A robot floor track has a bed of two 4,000 mm sections, and this member runs along each side of a section. Its underside lies 20 mm above the floor, and the seat that carries the guide rail is welded on at 170 mm. It rests on supports that may be 3,550 mm apart before the track is anchored, and half the moving weight, 5.4 kN, can stand midway. Side covers are screwed to its outer face 146 mm above the floor, at 0 and ±850 mm from the middle of each 2,000 mm half. On the left side of the track, floor pans are screwed to the inner face at the same height, at 0, ±430 and ±860 mm. Feet and cross members are welded to its sides. We need 240 a year for machine halls with oil mist.

The height is fixed at 150 mm, so the wall sets the stiffness. Square tube, 150 × 150 × 8 in S235, has a second moment of 14.7 × 10⁶ mm⁴. Midway between the far supports it bends 1.6 mm, at a stress of 5,400 × 3,550/4/196,000 = 24 MPa. Deflection is the limit, and closer supports cure that after anchoring. A closed tube also resists twisting, which an open channel does poorly.

It is sawn to 4,000 mm. The 8 mm wall takes M5 threads directly, so no nuts are needed inside a closed section. A jig places six holes in the outer wall and ten in the inner, all 51 mm above the tube's centre. Every beam gets both rows. The pattern is symmetrical about the middle, so one part turned end for end serves either side. Stress relief follows once the section is welded, before its seats are milled.

The part in FreeCAD (millimetres):

```python
"""Side beam. The origin is the tube's centre, 95 mm above the floor. +X is the outer wall. M5 holes take the covers outside and, on the left beams, the floor pans inside."""

import FreeCAD as App
import Part
from FreeCAD import Vector

SECTION, BAY = 4000, 2000
SIDES = (1, -1)
BED_Z = 20
BEAM, WALL, TUBE_R = 150, 8, 12  # hot-finished tube
WALL_SCREW_Z = 146
COVER_SCREW_Y = (-850, 0, 850)
PAN_SCREW_Y = (-860, -430, 0, 430, 860)


def rounded_bar(w, h, r):
    bar = Part.makeBox(w, SECTION, h, Vector(-w / 2, -SECTION / 2, -h / 2))
    return bar.makeFillet(r, [e for e in bar.Edges if abs(e.Length - SECTION) < 0.001])


beam = rounded_bar(BEAM, BEAM, TUBE_R).cut(rounded_bar(BEAM - 2 * WALL, BEAM - 2 * WALL, TUBE_R - WALL))

holes = []
for side, row in ((1, COVER_SCREW_Y), (-1, PAN_SCREW_Y)):
    x = side * (BEAM - WALL) / 2 - WALL
    for e in SIDES:
        for y in row:
            start = Vector(x, e * BAY / 2 + y, WALL_SCREW_Z - BED_Z - BEAM / 2)
            holes.append(Part.makeCylinder(5 / 2, 2 * WALL, start, Vector(1, 0, 0)))

result = beam.cut(holes)
Part.show(result)
```
